Over the circuit board of a motor's encoder goes a cap that shields its parts from loose wires and fingers at up to 118 °C. The board is 46 mm across, with M2 screws at 45 degrees on a 20.3 mm radius that pass on into the encoder's body; from the board's rear face, an M4 screw head 7 mm across stands at the centre and must come out with the cap in place, and a socket 17 mm wide and 4.25 mm high opens outward at the top edge, for a plug 15 mm wide. The motor's cover leaves 9.7 mm above the board, screw heads included, and 6,000 caps are needed a year.

The cap must insulate and keep its shape at 118 °C, so I mould it in PPS with 40% glass. Walls of 1.2 mm fill well and are stiff enough at this size.

It is as wide as the board and 6 mm high, which leaves 4.8 mm inside, just over the socket's 4.25 mm. With M2 heads of 1.6 mm on top it takes 7.6 mm of the 9.7 mm available.

The board's own four screws hold it. They pass through posts that reach down to the board, so tightening clamps the board and does not bend the roof. An 8 mm hole in the middle lets the M4 screw out, and the encoder can then leave the shaft in one piece.

A doorway in the rim, about 19 mm wide and 4.6 mm high, clears the socket and plug. It is open at the bottom edge, so the core forms it without a slide.

The part in OpenSCAD (millimetres):

```openscad
// Encoder cap.

$fn = 192;

CLEARANCE_M2 = 2.4;
ENCODER_D = 46;
BOARD_SCREW_R = 20.3;
BOARD_SCREW_ANGLES = [45, 135, 225, 315];
CAP_H = 6;
CAP_WALL = 1.2;
CAP_HOLE_D = 8;
eps = 0.01;
CAP_DOORWAY = [[9.6, -eps], [9.6, 0], [9.2, 4.6], [-9.2, 4.6], [-9.6, 0], [-9.6, -eps]];  // for the plug

rim_r = ENCODER_D / 2;
lean = 0.15;

function unit(v) = v / norm(v);
function xy(c) = [c[0], c[1]];

// Points of the arc that rounds a corner.
function corner_arc(before, corner, after, radius, steps = 16) =
    let (
        back = unit(before - corner),
        ahead = unit(after - corner),
        half_angle = acos(back * ahead) / 2,
        centre = corner + unit(back + ahead) * radius / sin(half_angle),
        start = corner + back * radius / tan(half_angle) - centre,
        from = atan2(start[1], start[0]),
        turn = -sign(cross(back, ahead)) * (180 - 2 * half_angle)
    )
    [for (i = [0 : steps])
        let (a = from + turn * i / steps)
        centre + radius * [cos(a), sin(a)]];

// A shape through corners [x, y] or [x, y, radius].
module outline(corners) {
    n = len(corners);
    polygon([
        for (k = [0 : n - 1])
            let (c = corners[k])
            each len(c) > 2
                ? corner_arc(xy(corners[(k + n - 1) % n]), xy(c), xy(corners[(k + 1) % n]), c[2])
                : [c]
    ]);
}

module at_board_screws() {
    for (angle = BOARD_SCREW_ANGLES)
        rotate([0, 0, angle])
            translate([BOARD_SCREW_R, 0, 0])
                children();
}

module shell() {
    rotate_extrude()
        outline([
            [rim_r - CAP_WALL, 0], [rim_r, 0], [rim_r - lean, CAP_H, 0.5], [0, CAP_H],
            [0, CAP_H - CAP_WALL], [rim_r - CAP_WALL - lean, CAP_H - CAP_WALL, 0.4]
        ]);
}

difference() {
    union() {
        shell();
        at_board_screws()
            cylinder(r1 = 2.1, r2 = 2.25, h = CAP_H - CAP_WALL / 2);
    }

    at_board_screws()
        translate([0, 0, -eps])
            cylinder(r1 = CLEARANCE_M2 / 2 + 0.05, r2 = CLEARANCE_M2 / 2 - 0.05, h = CAP_H + 2 * eps);

    translate([0, ENCODER_D, 0])
        rotate([90, 0, 0])
            linear_extrude(ENCODER_D)
                polygon(CAP_DOORWAY);

    // The M4 screw at the centre passes here, so that the encoder comes off whole
    translate([0, 0, -eps])
        cylinder(d = CAP_HOLE_D, h = CAP_H + 2 * eps);
}
```
